Please design the output member of a joint reducer, 500 a year. It carries a robot's limb and three planet gears. Datum: the lower face of its main bearing, up positive.

- Bearing: 45 bore, from 0 to 6, inner ring 48.7 outside.
- Limb: sits at 13, with six M3 screws on a 36 circle and a 27 H7 recess, 3 deep, its edge chamfered by 0.5.
- Planets: 19.5 over the tips, on a 15.75 radius, in a 7.5 space below the datum. Their 4 mm pins press in from below.
- End plate, under a shim that lies at -7.5: located by three 7 mm dowels on a 36 circle, 51 degrees past the planets, and held by three M3 screws on a 33 circle, 72 degrees past.
- Small bearing 5 x 10 x 4, from 5.2 to 9.2, fitted from below; its inner ring must be reachable from above.
- Fixed teeth surround the planet space at 49.

Peak: 30 N m of torque, 635 N a pin, 30 N m of tilt or 500 N of pull. Keep it light.

One piece has to join limb, bearing and planets, so I turn it from toughened 42CrMo4 bar, mill it from both ends, grind the seats and black it.

Below the bearing, three 20.5 mm pockets clear the planets by 0.5 mm all round and leave three legs for the dowels and screws. The legs are 44.8 mm outside, so they pass through the fixed teeth. A 48 mm shoulder pushes on the bearing's inner ring only.

Six windows in the top take out roughly 25 g. The 5 mm spokes between them carry the limb's threads, with 1 mm of steel on either side. The pin holes are 5.2 mm deep, and their drill points stop about 0.9 mm under the window floors.

A 1 mm lip of 7.6 mm bore stops the small bearing, and a sleeve can back its inner ring through it. Three of the limb's threads run into the dowel holes, which leaves them 5 mm of thread. I accept that, as it is still over one and a half diameters.

The model, in build123d:

```python
"""Output carrier."""

import math
from build123d import *

MODULE = 0.5
SUN_TEETH = 26
PLANET_TEETH = 37
PLANETS = 3
SECOND_WIDTH = 7
ORBIT = MODULE * (SUN_TEETH + PLANET_TEETH) / 2
EDGE = 0.3  # lead-in and broken edge
SMALL_EDGE = 0.2
FINE_EDGE = 0.1
BLEND = 0.4  # at the foot of the pilot
CENTRE_PRESS = 0.01
JOURNAL_PRESS = 0.012
PIN_PRESS = 0.02
UNDERCUT_W = 1  # grinding relief
UNDERCUT_DEPTH = 0.2
DRILL_POINT = 140
OUTPUT_BEARING = (45, 55, 6, 48.7, 53, 2.5, 32)  # 6709-2RS, the main bearing
PLANET_BEARING = (4, 10, 3, 6, 8, 1.6, 7)  # MR104, not fitted to these planets; only its bore is used here, as the pins' diameter
CENTRE_BEARING = (5, 10, 4, 6.4, 8.8, 1.2, 9)  # MR105-2RS
JOURNAL_D, SEAT_D, BEARING_W = OUTPUT_BEARING[:3]
PIN_D, PLANET_SEAT_D, FIRST_WIDTH = PLANET_BEARING[:3]  # pins h5
STUB_D, CENTRE_SEAT_D, CENTRE_W = CENTRE_BEARING[:3]
SHOULDER_D, SHOULDER_T = 48, 1.5
BOSS_D, BOSS_H = 42, 5.5
PILOT_D, PILOT_H = 27, 2.2  # h7
BOLTS, BOLT_CIRCLE, BOLT_THREAD, BOLT_CORE = 6, 36, 3, 2.5  # M3
BOLT_SINK_D = 3.4
BOLT_TAP_DEPTH, BOLT_DRILL_DEPTH = 6, 6.8
WINDOW_IN_D, WINDOW_OUT_D, SPOKE_W, WINDOW_R = 18, 36, 5, 1.6
WINDOW_DEPTH = 5
WINDOW_STEP_D, WINDOW_STEP = 26, 1.2
BORE_D, BORE_DEPTH = 9.2, 5
LIP_D, LIP_T = 7.6, 1
NICK_D, NICK_CIRCLE, NICK_DEPTH, NICK_ANGLE = 1.5, 9, 2, 120
HOLLOW_D, HOLLOW_DEPTH = 24, 4.5  # under the centre bearing
POST_D, POST_CIRCLE, POST_ANGLE = 7, 36, 65
POST_LEAD, SCREW_LEAD = 51, 72  # a leg's post and screw stand this far past a planet
CAGE_TWIST = POST_ANGLE - POST_LEAD  # the planets stand this far past the bolts
LEG_D, LEG_BORE, POCKET_D = 44.8, 26, 20.5  # three legs are left between the planets' pockets
SHOULDER_TOP = BEARING_W + SHOULDER_T
FACE_TOP = SHOULDER_TOP + BOSS_H
PILOT_TOP = FACE_TOP + PILOT_H
POST_HOLE_DEPTH = FACE_TOP - WINDOW_DEPTH
CENTRE_SEAT_TOP = PILOT_TOP - BORE_DEPTH - LIP_T
PIN_HOLE_DEPTH = 5.2
WASHER_T = 0.2
END_FLOAT = 0.1  # of each planet, whose faces are ground
SECOND_ROOM = SECOND_WIDTH + 2 * WASHER_T + END_FLOAT
SCREW_D = 3
SCREW_CIRCLE = 33
SCREW_CORE = 2.5
SCREW_TAP_DEPTH, SCREW_DRILL_DEPTH = 6, 7
ON_BASE = (Align.CENTER, Align.CENTER, Align.MIN)
UNDER_TOP = (Align.CENTER, Align.CENTER, Align.MAX)


def polar(radius, angle):
    return (radius * math.cos(math.radians(angle)), radius * math.sin(math.radians(angle)))


def half_section(*corners):
    """The half section of a turned piece, from corners (diameter, height), (diameter, height, chamfer) or (diameter, height, radius, "round")."""
    with BuildSketch(Plane.XZ) as section:
        Polygon(*[(c[0] / 2, c[1]) for c in corners], align=None)
        for d, z, size, *rounded in (c for c in corners if len(c) > 2):
            corner = section.vertices().sort_by_distance((d / 2, z, 0))[0]
            if rounded:
                fillet(corner, size)
            else:
                chamfer(corner, size)
    return section.sketch


def window_blank(inner_d, margin=0):
    """The room between the spoke on +x and the next one, with sharp corners, less a margin all round."""
    with BuildSketch() as window:
        Circle(WINDOW_OUT_D / 2 - margin)
        Circle(inner_d / 2 + margin, mode=Mode.SUBTRACT)
        Polygon((0, 0), polar(BOSS_D, 0), polar(BOSS_D, 360 / BOLTS), align=None, mode=Mode.INTERSECT)
        for angle in (0, 360 / BOLTS):
            Rectangle(BOSS_D, SPOKE_W + 2 * margin, rotation=angle, mode=Mode.SUBTRACT)
    return window.sketch


def window_outline(inner_d):
    with BuildSketch() as window:
        add(window_blank(inner_d))
        fillet(window.vertices(), WINDOW_R)
    return window.sketch


def point_height(diameter):
    return diameter / 2 / math.tan(math.radians(DRILL_POINT / 2))


seat_d, journal_d = CENTRE_SEAT_D - CENTRE_PRESS, JOURNAL_D + JOURNAL_PRESS
undercut_d = JOURNAL_D - 2 * UNDERCUT_DEPTH
with BuildPart() as carrier:
    revolve(half_section(
        (HOLLOW_D, 0, EDGE), (LEG_BORE, 0), (LEG_BORE, -SECOND_ROOM, EDGE), (LEG_D, -SECOND_ROOM, EDGE), (LEG_D, FINE_EDGE),
        (journal_d, FINE_EDGE + EDGE), (journal_d, BEARING_W - UNDERCUT_W), (undercut_d, BEARING_W - UNDERCUT_W), (undercut_d, BEARING_W),
        (SHOULDER_D, BEARING_W), (SHOULDER_D, SHOULDER_TOP, EDGE), (BOSS_D, SHOULDER_TOP), (BOSS_D, FACE_TOP, EDGE),
        (PILOT_D, FACE_TOP, BLEND, "round"), (PILOT_D, PILOT_TOP, SMALL_EDGE), (BORE_D, PILOT_TOP, SMALL_EDGE), (BORE_D, PILOT_TOP - BORE_DEPTH),
        (LIP_D, PILOT_TOP - BORE_DEPTH, SMALL_EDGE), (LIP_D, CENTRE_SEAT_TOP), (seat_d, CENTRE_SEAT_TOP),
        (seat_d, HOLLOW_DEPTH, EDGE), (HOLLOW_D, HOLLOW_DEPTH)), Axis.Z)
    with PolarLocations(ORBIT, PLANETS, CAGE_TWIST):  # the planets' pockets
        Cylinder(POCKET_D / 2, SECOND_ROOM, align=UNDER_TOP, mode=Mode.SUBTRACT)
    # windows, deeper in their outer half
    for inner_d, depth in ((WINDOW_IN_D, WINDOW_DEPTH), (WINDOW_STEP_D, WINDOW_DEPTH + WINDOW_STEP)):
        window = window_outline(inner_d)
        with BuildSketch(Plane.XY.offset(FACE_TOP - depth)):
            with PolarLocations(0, BOLTS):
                add(window)
        extrude(amount=depth + PILOT_H, mode=Mode.SUBTRACT)
    with Locations((0, 0, PILOT_TOP)), PolarLocations(NICK_CIRCLE / 2, 2, NICK_ANGLE):
        Cylinder(NICK_D / 2, NICK_DEPTH, align=UNDER_TOP, mode=Mode.SUBTRACT)
    # tapped holes for the limb
    with Locations((0, 0, FACE_TOP)), PolarLocations(BOLT_CIRCLE / 2, BOLTS):
        Cylinder(BOLT_THREAD / 2, BOLT_TAP_DEPTH, align=UNDER_TOP, mode=Mode.SUBTRACT)
        Cylinder(BOLT_CORE / 2, BOLT_DRILL_DEPTH, align=UNDER_TOP, mode=Mode.SUBTRACT)
        Cone(BOLT_THREAD / 2, BOLT_SINK_D / 2, (BOLT_SINK_D - BOLT_THREAD) / 2, align=UNDER_TOP, mode=Mode.SUBTRACT)
        with Locations((0, 0, -BOLT_DRILL_DEPTH)):
            Cone(0, BOLT_CORE / 2, point_height(BOLT_CORE), align=UNDER_TOP, mode=Mode.SUBTRACT)
    # the posts' holes open at the foot of the boss and in a corner of every other window
    with Locations((0, 0, -SECOND_ROOM)), PolarLocations(POST_CIRCLE / 2, PLANETS, POST_ANGLE):
        Cylinder(POST_D / 2, SECOND_ROOM + POST_HOLE_DEPTH, align=ON_BASE, mode=Mode.SUBTRACT)
        Cone(POST_D / 2 + SMALL_EDGE, POST_D / 2, SMALL_EDGE, align=ON_BASE, mode=Mode.SUBTRACT)
    with Locations((0, 0, -SECOND_ROOM)), PolarLocations(SCREW_CIRCLE / 2, PLANETS, CAGE_TWIST + SCREW_LEAD):  # tapped for the cage screws
        Cylinder(SCREW_D / 2, SCREW_TAP_DEPTH, align=ON_BASE, mode=Mode.SUBTRACT)
        Cylinder(SCREW_CORE / 2, SCREW_DRILL_DEPTH, align=ON_BASE, mode=Mode.SUBTRACT)
        Cone(SCREW_D / 2 + SMALL_EDGE, SCREW_D / 2, SMALL_EDGE, align=ON_BASE, mode=Mode.SUBTRACT)
        with Locations((0, 0, SCREW_DRILL_DEPTH)):
            Cone(SCREW_CORE / 2, 0, point_height(SCREW_CORE), align=ON_BASE, mode=Mode.SUBTRACT)
    with PolarLocations(ORBIT, PLANETS, CAGE_TWIST):  # planet pins' holes
        Cylinder((PIN_D - PIN_PRESS) / 2, PIN_HOLE_DEPTH, align=ON_BASE, mode=Mode.SUBTRACT)
        Cone(PIN_D / 2 + FINE_EDGE, PIN_D / 2 - FINE_EDGE, 2 * FINE_EDGE, align=ON_BASE, mode=Mode.SUBTRACT)
        with Locations((0, 0, PIN_HOLE_DEPTH)):
            Cone((PIN_D - PIN_PRESS) / 2, 0, point_height(PIN_D), align=ON_BASE, mode=Mode.SUBTRACT)

result = carrier.part
```
